Inside a robot's wrist, a 6 mm bundle of cables runs through a hollow steel shaft that spins at up to 4,900 rpm, and this part must keep the two apart. Measured down from the top face of the cap above, there is a 14.9 mm bore in the cap (0 to 3 mm), the shaft's 16.5 mm bore (3.5 to 95 mm), and a 15.5 mm recess in the fixed aluminium housing (95.5 to 97.7 mm), with a 12 mm cable hole through its floor. The part turns with the cap, up to 120° each way, while the cables twist inside it; 400 a year are wanted.

Cables rub on the inside and a fast shaft passes close outside, so the part should be smooth, light and kind to insulation. PA6 tube does that, and needs only sawing to length and tumbling to round its mouths.

The outside is 15 mm. That is 0.1 mm over the cap's bore, so it presses in and turns with the cap, and it leaves 0.75 mm all round to the spinning shaft. Tube is commonly sold to 0.1 mm either way, and at 14.9 mm it would not grip, so order it at 15.0 to 15.1 mm. The bore is 12 mm, the same as the cable hole below, so there is no step to catch the bundle. The wall is then 1.5 mm.

At 96.5 mm long it reaches 1 mm into the housing's recess. That steadies the free end with 0.25 mm of play, and with the recess's floor at 97.7 mm, 1.2 mm is free beneath it while it is dry and cool. It needs that room: from dry to ordinary room air PA6 grows by about 0.7%, here 0.7 mm, and 40 °C of warming adds about 0.25 mm more than the metal round it grows, so about 0.95 mm in all. A tube 1 mm longer would have only 0.2 mm free: its foot would then rub on the recess's floor and push the tube up through the cap.

The model, in build123d:

```python
"""Wrist liner. Turns with the cap, and keeps the cables from the fast shaft. z points up along the shaft, and the cap's top face is at z = -44."""

import math
from typing import NamedTuple
from build123d import *

EDGE_BREAK = 0.5
TIGHT = 0.03
SHIM = 0.5
REDUCER5_BACK = -80
LINER_FOOT = -140.5  # 1.2 above the recess's floor, as PA6 grows with moisture and warmth
LINER_D = 15
LINER_BORE = 12
TILT_STEP = -45
OUTPUT_BORE = 44
MITRE_BORE = 22


class Wave(NamedTuple):
    """A hollow strain wave unit on a crossed roller bearing: z = 0 is the back of its flexspline."""
    name: str
    rating: str
    ratio: int
    kg: float
    length: float
    cup: float
    bore: float
    screw: int


REDUCER5 = Wave("Reducer 5", "61 N m mean, 96 N m peak, 187 N m tilting", 80, 0.81, 28, 20, MITRE_BORE, 5)
OUTPUT5_TOP = REDUCER5_BACK + REDUCER5.length


class Ring(NamedTuple):
    """A bearing, bush, lip seal or shim."""
    name: str
    bore: float
    d: float
    width: float


BEARING5 = Ring("6804", 20, 32, 7)
SEAL5 = Ring("Wrist seal", 20, 26, 4)
BEARING5_HIGH = REDUCER5_BACK + REDUCER5.cup + 1.5


def anticlockwise(points):
    return points if sum(p[0] * q[1] - p[1] * q[0] for p, q in zip(points, points[1:] + points[:1])) > 0 else points[::-1]


def corners(points):
    """Start, middle and end of the arc at each corner (u, v, radius) of a closed outline."""
    arcs = []
    for k, (u, v, r) in enumerate(points):
        corner = Vector(u, v)
        back, ahead = ((Vector(*points[n % len(points)][:2]) - corner).normalized() for n in (k - 1, k + 1))
        half = math.radians(back.get_angle(ahead)) / 2
        leg = r / math.tan(half)
        arcs.append((corner + back * leg, corner + (back + ahead).normalized() * (r / math.sin(half) - r) if r else corner, corner + ahead * leg))
    return arcs


def outline(points, plane=Plane.XY):
    """A sketch of straight lines and rounded corners."""
    arcs = corners(anticlockwise(points))
    with BuildSketch(plane, mode=Mode.PRIVATE) as sketch:
        with BuildLine():
            for (start, middle, end), following in zip(arcs, arcs[1:] + arcs[:1]):
                if (end - start).length > 1e-4:
                    ThreePointArc(start, middle, end)
                if (following[0] - end).length > 1e-4:
                    Line(end, following[0])
        make_face()
    return sketch.sketch.face()


def spin(profile, plane=Plane.XY, mode=Mode.ADD):
    """Revolves points (r, z, corner radius if any) about the normal of a plane."""
    section = outline([(*p, 0)[:3] for p in profile], Plane(plane.origin, x_dir=plane.x_dir, z_dir=-plane.y_dir))
    return revolve(section, Axis(plane.origin, plane.z_dir), mode=mode, clean=mode != Mode.PRIVATE)


def sleeve(bore, d, z0, z1, plane=Plane.XY, mode=Mode.ADD):
    spin([(bore / 2, z0), (d / 2, z0), (d / 2, z1), (bore / 2, z1)], plane, mode)


class Turned(NamedTuple):
    """A turned piece along z. Outside and inside are steps (diameter, where it ends), from start on."""
    start: float
    outside: list
    inside: list = ()
    edge: float = EDGE_BREAK

    def contour(self, inside=False):
        """Points (r, z) along one side, with each proud edge broken."""
        steps, way = (self.inside, -1) if inside else (self.outside, 1)
        radii = [-way * math.inf, *(d / 2 for d, _ in steps), -way * math.inf]
        points, z0 = [], self.start
        for k, (_, z1) in enumerate(steps):
            before, r, after = radii[k:k + 3]
            first, last = (min(self.edge, max(way * (r - other), 0)) if r else 0 for other in (before, after))
            points += [(r - way * first, z0), (r, z0 + first), (r, z1 - last), (r - way * last, z1)]
            z0 = z1
        return [p for p, q in zip(points, points[1:] + [(-1, 0)]) if math.dist(p, q) > 1e-6]

    @property
    def end(self):
        return self.outside[-1][1]

    def revolve(self):
        spin(self.contour() + (self.contour(True)[::-1] if self.inside else [(0, self.end), (0, self.start)]))


SEAL5_HIGH = BEARING5_HIGH + BEARING5.width + SHIM
WRIST_CAP = Turned(BEARING5_HIGH - 0.5, [(OUTPUT_BORE + TIGHT, OUTPUT5_TOP), (34, TILT_STEP + 1)],
                   [(BEARING5.d, SEAL5_HIGH), (SEAL5.d, SEAL5_HIGH + SEAL5.width), (LINER_D - 0.1, TILT_STEP + 1)])

with BuildPart() as part:
    sleeve(LINER_BORE, LINER_D, LINER_FOOT, WRIST_CAP.end)

result = part.part
```
